- Closes the round connection box under a fan motor, against splashes and condensate.
- Depths are measured down from the box's rim.
- Rim: flat, from radius 50.5 to 54.
- Screws: four M4 at radius 60, from 67.5°, in bosses 10 wide that end level with the rim. Heads with washers are 4.8 high.
- Gasket: closed-cell sponge ring, 3 thick, 99.6 bore, 108 outside. It seals when squeezed by 25 to 40%, and must stay put while the cover is offered up from below.
- Mains wires inside hang down to 4.2 and want 3 of free room.
- The host's steel plate lies at 13; nothing may touch it.
- Opened only for service. Made 20,000 times a year.

Mains wires lie behind the cover, so it is an insulator that resists flame: PA6-GF30 V0, injection-moulded with draft and walls of about 2.5.

A lip of radius 50 stands up inside the gasket. The sponge's 99.6 bore stretches over it, so the gasket stays on when the cover is held overhead. The lip also enters the box by 2.9 and guides the cover into place.

The screws could crush soft sponge, so the four ears carry stops 2.1 high, just outside the gasket. They meet the bosses and set the squeeze at (3 − 2.1)/3 = 30%, however hard the screws are tightened.

The floor's inside lies 9.1 below the rim, 4.9 clear of the wires. Its outside is at 11.6, which leaves 1.4 to the plate. The ears are 4 thick and set high, so the screw heads end at 10.9, also clear of the plate.

The part in build123d (millimetres):

```python
"""Cover. z = 0 is the face under the gasket, 2.1 below the box's rim when fitted; z points up into the box."""

from build123d import *

BOX_R = 54
BOX_DRAFT = 1.5
EAR_R, EAR_ANGLE, EAR_D, EAR_T, EAR_HOLE = 60, 67.5, 10, 4, 4.5
COVER_H, COVER_WALL, COVER_LIP_R, COVER_LIP_H = 9.5, 2.5, 50, 5
GASKET_SQUEEZED = 2.1
GASKET_ROOM = 0.6


def turned(corners):
    """A solid of revolution from corners (r, z), or (r, z, radius) where they are rounded."""
    with BuildPart() as body:
        with BuildSketch(Plane.XZ) as section:
            Polygon(*[c[:2] for c in corners], align=None)
            for r, z, radius in [c for c in corners if len(c) == 3]:
                fillet(section.vertices().sort_by_distance((r, z, 0))[0], radius)
        revolve(axis=Axis.Z)
    return body.part


lip, ears = COVER_LIP_R, PolarLocations(EAR_R - EAR_D / 2, 4, EAR_ANGLE)
outside = [(0, -COVER_H), (lip - 0.2, -COVER_H, COVER_WALL + 1), (lip, -EAR_T, 0.8), (BOX_R - 0.1, -EAR_T), (BOX_R, 0), (lip, 0), (lip - 0.1, COVER_LIP_H)]
inside = [(lip - COVER_WALL + 0.3, COVER_LIP_H), (lip - COVER_WALL - 0.1, COVER_WALL - COVER_H, 1), (0, COVER_WALL - COVER_H)]
with BuildPart() as cover:
    with BuildSketch():
        with ears:
            SlotCenterToCenter(EAR_D, EAR_D)
    extrude(amount=-EAR_T, taper=BOX_DRAFT)
    with BuildSketch():  # stops on the ears set the gasket's squeeze
        with ears:
            SlotCenterToCenter(EAR_D, EAR_D)
        Circle(BOX_R + GASKET_ROOM, mode=Mode.SUBTRACT)
    extrude(amount=GASKET_SQUEEZED, taper=BOX_DRAFT)
    Hole(lip + 1)
    add(turned(outside + inside))
    with PolarLocations(EAR_R, 4, EAR_ANGLE):
        Hole(EAR_HOLE / 2)

result = cover.part
```
